- Outer section of a two-piece arm that carries an inspection carriage at its tip.
- Datum: the end inside the other section.
- That section is a tube, 42.4 mm outside and 38.4 mm inside. It covers this part from 0 to 117 mm, and a collar squeezes it shut near its mouth.
- A 6 mm spring pin, 40 mm long, crosses the joint sideways at 18 mm. It sets the angle about the arm's axis.
- At 468 mm a steel end piece is welded on; its plug is 34.8 mm in diameter and 12 mm long.
- A cable clip needs an M4 thread on one side, 363 mm from the datum.
- Load: 300 N m of bending in the upright plane at the other section's mouth.
- Every gram here has to be balanced, so weight counts.
- Mine air, damp. 120 a year.

The neighbours leave a ring between 38.4 mm and 34.8 mm, which standard drawn tube of 38 × 1.5 mm fills. It slides in with a few tenths of play for the collar to take up, and the welded plug fits its bore.

In bending its section modulus is 1,510 mm³, so 300 N m gives 199 MPa. S235 yields at 235, so the reserve is small, but the weight is only 1.35 kg a metre. Steel also suits the welded end.

The length is 468 mm. Both outer edges have a 1 mm chamfer: one leads the tube into its neighbour, the other makes the groove for the weld. The pin's 6 mm hole goes through both walls at the side, where upright bending stresses the tube least. A 1.5 mm wall is too thin to tap for M4, so a 6 mm hole takes a rivet nut. The tube is sawn and drilled, and painted outside the overlap.

CAD program (build123d, mm):

```python
"""Inner tube."""

import math
from collections import namedtuple
from build123d import *

ARM_LENGTH = 1160  # from the arm's pin to the rod
TILT_BACK = 45  # from the rod to the tilt screw
RIVET_NUT_HOLE = 6
LEAD_IN, WIDE_LEAD_IN = 0.5, 1
INNER_D = 38
INNER_WALL = 1.5
COLLAR_AT = 720
OVERLAP = 100
KEY_D = 6
KEY_END = 18
KEY_AT = COLLAR_AT - OVERLAP + KEY_END
KNUCKLE_BACK = 27
INNER_L = ARM_LENGTH - TILT_BACK - KNUCKLE_BACK - COLLAR_AT + OVERLAP
INNER_CLIPS = (983,)
Y = Vector(0, 1, 0)
DOWN = (Align.CENTER, Align.CENTER, Align.MAX)
Bore = namedtuple("Bore", "at along d depth through tap thread ream sink", defaults=(False, 0, 0, False, 0))
POINT = 0.5 / math.tan(math.radians(59))  # a drill's point, in diameters


def facing(at, way, across=None):
    """A place whose z points that way."""
    return Location(Plane(at, x_dir=across, z_dir=way))


def drilled(at, along, d, depth, through=True, ream=False, sink=0):
    return Bore(Vector(at), Vector(along), d, depth, through, ream=ream, sink=sink)


def drill(holes):
    """Cuts holes in the piece that is being built."""
    for hole in holes:
        with Locations(facing(hole.at, -hole.along)):
            Cylinder(hole.d / 2, hole.depth, align=DOWN, mode=Mode.SUBTRACT)
            if hole.tap:
                Cylinder(hole.tap / 2, hole.thread, align=DOWN, mode=Mode.SUBTRACT)
            if hole.sink:
                with Locations((0, 0, LEAD_IN)):
                    Cone(0, hole.sink / 2 + LEAD_IN, hole.sink / 2 + LEAD_IN, align=DOWN, mode=Mode.SUBTRACT)
            if not hole.through:
                with Locations((0, 0, -hole.depth)):
                    Cone(0, hole.d / 2, POINT * hole.d, align=DOWN, mode=Mode.SUBTRACT)


INNER_TUBE_HOLES = [*[drilled((COLLAR_AT - OVERLAP - at, -INNER_D / 2, 0), Y, RIVET_NUT_HOLE, INNER_WALL + 0.5) for at in INNER_CLIPS],
                    drilled((COLLAR_AT - OVERLAP - KEY_AT, INNER_D / 2, 0), -Y, KEY_D, INNER_D)]


def tube(d, wall, long, holes):
    with BuildPart() as piece:
        with BuildSketch(Plane.YZ):
            Circle(d / 2)
            Circle(d / 2 - wall, mode=Mode.SUBTRACT)
        extrude(amount=-long)
        drill(holes)
    return piece.part


with BuildPart() as piece:
    add(tube(INNER_D, INNER_WALL, INNER_L, INNER_TUBE_HOLES))
    chamfer(piece.edges().filter_by(GeomType.CIRCLE).group_by(SortBy.RADIUS)[-1], WIDE_LEAD_IN)  # a lead-in at one end, the weld's groove at the other

result = piece.part
```
